- Fills the gap between a foot of a mower's welded guard cage and the pad on the frame that it is bolted to.
- Pad: flat, 50 mm long and 30 high. Foot: flat, 50 mm wide, covering all but the pad's lowest millimetre.
- Two M8 bolts pass through foot and gap, 24 mm apart, on the pad's middle line.
- The gap is 2 mm as designed, and anything from 0.5 to 4 on a given machine.
- It is slid in from below before the bolts go in, and must stay put when they are slackened.
- Clamped hard; rain and vibration.
- 2,400 a year.

A shim must keep its thickness under the bolts, so it is plain S235 sheet, 2 mm for the gap as designed. The same outline can be cut from other sheet for gaps between 0.5 and 4 mm.

It covers the whole pad, 50 × 30 mm with 4 mm corners, so the foot cannot rock. Open slots would let it slip in past fitted bolts, but also let it fall out when they are slack. As it goes in first anyway, it has two closed 9 mm holes, 24 mm apart.

It is laser-cut and tumbled, since a burr would hold the faces apart. Zinc plating protects it; a thick paint layer would creep under the bolts and loosen them.

The part in build123d (millimetres):

```python
"""Strap shim."""

from build123d import *

UP, DOWN, LEFT, RIGHT, FORE, AFT = (Vector(v) for v in ((0, 0, 1), (0, 0, -1), (1, 0, 0), (-1, 0, 0), (0, -1, 0), (0, 1, 0)))
CLEAR = {3: 3.4, 4: 4.5, 5: 5.5, 6: 6.6, 8: 9, 10: 11, 12: 13}  # clearance holes by thread
STRAP_T = 6
STRAP_W = 50
STRAP_Y = (75, 285)
STRAP_BOLT_Z = 498
PAD_T, PAD_H, STRAP_SHIM_T = 8, 30, 2  # the straps are bolted to pads on the side plates, over shims of 0.5 to 4 as the cage comes out
WALL_X = 342


def at(point, way=UP, across=None):
    """A place whose z axis points along way."""
    return Plane(origin=point, z_dir=way, x_dir=across).location


def drill(places, d, deep=12):
    with Locations(*places):
        Hole(d / 2, deep)


def side_of(x, spots, way=LEFT):
    return [at((x, y, z), way, AFT) for y, z in spots]


STRAP_BOLTS = side_of(WALL_X - PAD_T - STRAP_SHIM_T - STRAP_T, [(y + step, STRAP_BOLT_Z) for y in STRAP_Y for step in (-12, 12)], RIGHT)
t = STRAP_SHIM_T
hole = CLEAR[8]

with BuildPart() as plate:
    with BuildSketch():
        RectangleRounded(STRAP_W, PAD_H, 4)
    extrude(amount=t)
    drill([Pos(p.position.Y - STRAP_Y[0]) for p in STRAP_BOLTS[:2]], hole)

result = plate.part
```
